Pulling one plug from beneath a drone cuts the power to all its drives. This part holds that plug's QS8 socket under the hub plate, opening downward. The socket is 20 mm tall; its upper 13 mm is a collar of 14 × 26 mm, the rest a body of 12 × 24 mm. Two leads of 5.8 mm leave one narrow end of the collar, side by side over 12.2 mm. The plate has two M3 press nuts 26 mm apart, 13 mm from the socket's axis toward the leads. On that side a 10 mm rail crosses under the plate, its near face 16 mm from the socket's axis and its top 13.5 mm below the plate. A hand pulls with about 50 N. It works outdoors, and 40 are needed yearly.

The plate already stops the socket when the plug is pushed in, so the bracket only has to resist the pull. A pocket of 14.4 × 26.4 mm takes the collar and narrows at 13 mm depth to 12.4 × 24.4 mm. The ledge so formed catches the collar all round on about 61 mm², under 1 MPa at 50 N. The socket is trapped without glue and can be changed.

The bracket is 18 mm deep, so the socket's mouth stands 2 mm proud for the plug. A 13 mm slot lets the leads out. The end wall there reaches 15.2 mm from the socket's axis, so it clears the rail by 0.8 mm and can't grow thicker outward.

The screws sit to one side, so a pull also pries. About the ears' outer edge, 6 mm beyond the screws, they share 50 × 19 / 6 = 158 N. The ears are therefore 4 mm thick, and the ASA is printed solid. The plate face lies on the bed, with supports under the ledge.

The part in FreeCAD (millimetres):

```python
"""Arming bracket. The socket's collar lies on its ledge, under the hub plate.

The origin is on the socket's axis at the plate's underside, with the leads toward +y.
ARMING_Y, ARMING_SCREW_Y and the y of ARMING_HOLES count from the hub's centre instead.
"""

import FreeCAD as App
import Part
from FreeCAD import Vector

ARMING_Y, ARMING_H, ARMING_COLLAR_H = -91, 20, 13
QS8_BODY = (12, 24)
QS8_COLLAR = (14, 26)
ARMING_WALL, ARMING_EAR_T, ARMING_SCREWS, ARMING_SCREW_Y = 2, 4, 26, -78
PRINT_PLAY = 0.2


def block(x, y, z):
    """Makes a box between two values of each coordinate."""
    return Part.makeBox(x[1] - x[0], y[1] - y[0], z[1] - z[0], Vector(x[0], y[0], z[0]))


def down(section, height):
    """Makes a box centred on the socket's axis, from the plate's underside down."""
    x, y = section
    return block((-x / 2, x / 2), (-y / 2, y / 2), (-height, 0))


ARMING_HOLES = [(side * ARMING_SCREWS / 2, ARMING_SCREW_Y) for side in (-1, 1)]

pocket, throat = ([size + 2 * PRINT_PLAY for size in section] for section in (QS8_COLLAR, QS8_BODY))
ears, reach = ARMING_SCREW_Y - ARMING_Y, ARMING_SCREWS / 2 + 4

bracket = down([size + 2 * ARMING_WALL for size in pocket], ARMING_H - 2)
bracket = bracket.fuse(block((-reach, reach), (ears - 4, ears + 6), (-ARMING_EAR_T, 0))).removeSplitter()
corners = [
    e
    for e in bracket.Edges
    if e.BoundBox.ZLength > 1 and (e.CenterOfMass.y < 0 or abs(e.CenterOfMass.x) > reach - 1)
]
bracket = bracket.makeFillet(2, corners)
bracket = bracket.cut(down(pocket, ARMING_COLLAR_H))
bracket = bracket.cut(down(throat, ARMING_H))
bracket = bracket.cut(block((-6.5, 6.5), (0, ears + 6), (-ARMING_COLLAR_H, 0)))  # the leads
for x, _ in ARMING_HOLES:
    bracket = bracket.cut(Part.makeCylinder(3.4 / 2, ARMING_EAR_T + 2, Vector(x, ears, -ARMING_EAR_T - 1)))

result = bracket.removeSplitter()
Part.show(result)
```
